Please design the chassis plate of a small table-top gripper robot, 200 a year. Everything bolts to it, and users want to see through it. Datum: centre line, y positive to the rear, mm.

M3 screws pass through at:
- jaw pivots (±17.5, −46.5), on 8 mm seats
- switch posts (±7, −27)
- battery bracket (±19.5, 9.5)
- deck standoffs (±27.5, 9) and (±18, 50)
- drive brackets (±35.3, 11) and (±35.3, 31)

Two 3 mm dowels locate a bracing block below at (±8.5, −11). A servo case, 12.2 wide and 22.8 long, drops through at (8, 20.1); its M2 ear screws are 27.8 apart, fore and aft.

The drive brackets fold down with their inner faces at x = ±42 and a 1.5 inside radius. Wheels start at x = ±45.5. A warm circuit board hangs 4 below, from y 38 to 71.

Worst load: 2.5 N m from the switch posts, shared with the block. Indoor use.

The plate must be clear, flat and full of accurately placed holes, and 200 a year doesn't pay for a mould. I laser-cut it from 4 mm clear acrylic.

The body is 63 wide and runs from y −51.5 to 71. Wings 30 long reach x = ±40.5 to carry the drive brackets, stopping 1.5 short of their inner faces so that the bend radius clears the edge. The nose narrows to 38, and still leaves about 2.8 of material between each pivot hole and the slanted edge.

The servo window is 0.5 larger than the case each way. It runs into a 2.2 wide slot that also forms both ear-screw holes. A 24 x 22 window in the tail lets air reach the circuit board.

Pivot, dowel and drive holes are 3.2. Those for posts, bracket and standoffs are 3.4, because they must line up with other pieces. The outline's corners are rounded to 1.5; at the wings' roots, sharp inner corners would start cracks in acrylic.

The model, in build123d:

```python
"""Base."""

import math
from build123d import *

BEND_R = 1.5
M2_HOLE = 2.2
M3_HOLE = 3.2
M3_WIDE_HOLE = 3.4
BASE_T = 4
BASE_HALF = 31.5
NOSE_HALF = 19
NOSE_Y = -51.5
CHEEK_Y = -37
TAIL_Y = 71
TAIL_CHAMFER = 4
TAIL_WINDOW_Y, TAIL_WINDOW_W, TAIL_WINDOW_L = 54, 24, 22  # airs the driver board
WING_LENGTH = 30
CORNER_R = 1.5
AXLE_Y = 21
MOTOR_X = 42  # face of the gearbox
WING_X = MOTOR_X - BEND_R
MOUNT_HOLES = [(-6.7, -10), (-6.7, 10)]
MOUNT_SCREWS = [(way * (MOTOR_X + x), AXLE_Y + y) for way in (-1, 1) for x, y in MOUNT_HOLES]
PIVOT_X, PIVOT_Y = 17.5, -46.5
PIVOTS = [(-PIVOT_X, PIVOT_Y), (PIVOT_X, PIVOT_Y)]
JAW_ARM, JAW_ARM_ANGLE = 10.5, 27
JAW_PIN = (JAW_ARM * math.sin(math.radians(JAW_ARM_ANGLE)), -JAW_ARM * math.cos(math.radians(JAW_ARM_ANGLE)))
LINK_L = 24.5
PIN_X, PIN_Y = PIVOT_X + JAW_PIN[0], PIVOT_Y + JAW_PIN[1]
LINK_ANGLE = math.degrees(math.acos(PIN_X / LINK_L))
CENTRE_Y = PIN_Y + LINK_L * math.sin(math.radians(LINK_ANGLE))
SLIDER_L = 49
COUPLER_L = 22
CRANK = 8
WRIST_Y = CENTRE_Y + SLIDER_L
SERVO_Y = WRIST_Y + COUPLER_L
SERVO_L, SERVO_W = 22.8, 12.2
SERVO_MID = -5.3
EAR_PITCH = 27.8
SERVO_MID_Y = SERVO_Y + SERVO_MID
POST_Y = -27
POSTS = [(-7, POST_Y), (7, POST_Y)]
PLATE_R = 3
DOWELS = [(-8.5, -11), (8.5, -11)]
BRACKET_W = 48
LUG_W = 9
LUG_HOLES = [(way * (BRACKET_W - LUG_W) / 2, 9.5) for way in (-1, 1)]
FRONT_POSTS = [(-27.5, 9), (27.5, 9)]
REAR_POSTS = [(-18, 50), (18, 50)]


def both_sides(half):
    """An outline from the corners of its right half."""
    return half + [(-x, y) for x, y in reversed(half)]


wing_front, wing_back = AXLE_Y - WING_LENGTH / 2, AXLE_Y + WING_LENGTH / 2
with BuildPart() as base:
    with BuildSketch() as plan:
        Polygon(*both_sides([(NOSE_HALF, NOSE_Y), (BASE_HALF, CHEEK_Y), (BASE_HALF, wing_front), (WING_X, wing_front), (WING_X, wing_back), (BASE_HALF, wing_back),
                             (BASE_HALF, TAIL_Y - TAIL_CHAMFER), (BASE_HALF - TAIL_CHAMFER, TAIL_Y)]), align=None)
        fillet(plan.vertices(), CORNER_R)
        with Locations((CRANK, SERVO_MID_Y)):  # servo window, open into its two screw holes
            RectangleRounded(SERVO_W + 0.5, SERVO_L + 0.5, 0.6, mode=Mode.SUBTRACT)
            SlotCenterToCenter(EAR_PITCH, M2_HOLE, rotation=90, mode=Mode.SUBTRACT)
        with Locations((0, TAIL_WINDOW_Y)):
            RectangleRounded(TAIL_WINDOW_W, TAIL_WINDOW_L, PLATE_R, mode=Mode.SUBTRACT)
    extrude(amount=BASE_T)
    with Locations(*PIVOTS, *DOWELS, *MOUNT_SCREWS):
        Hole(M3_HOLE / 2)
    with Locations(*POSTS, *LUG_HOLES, *FRONT_POSTS, *REAR_POSTS):
        Hole(M3_WIDE_HOLE / 2)

result = base.part
```
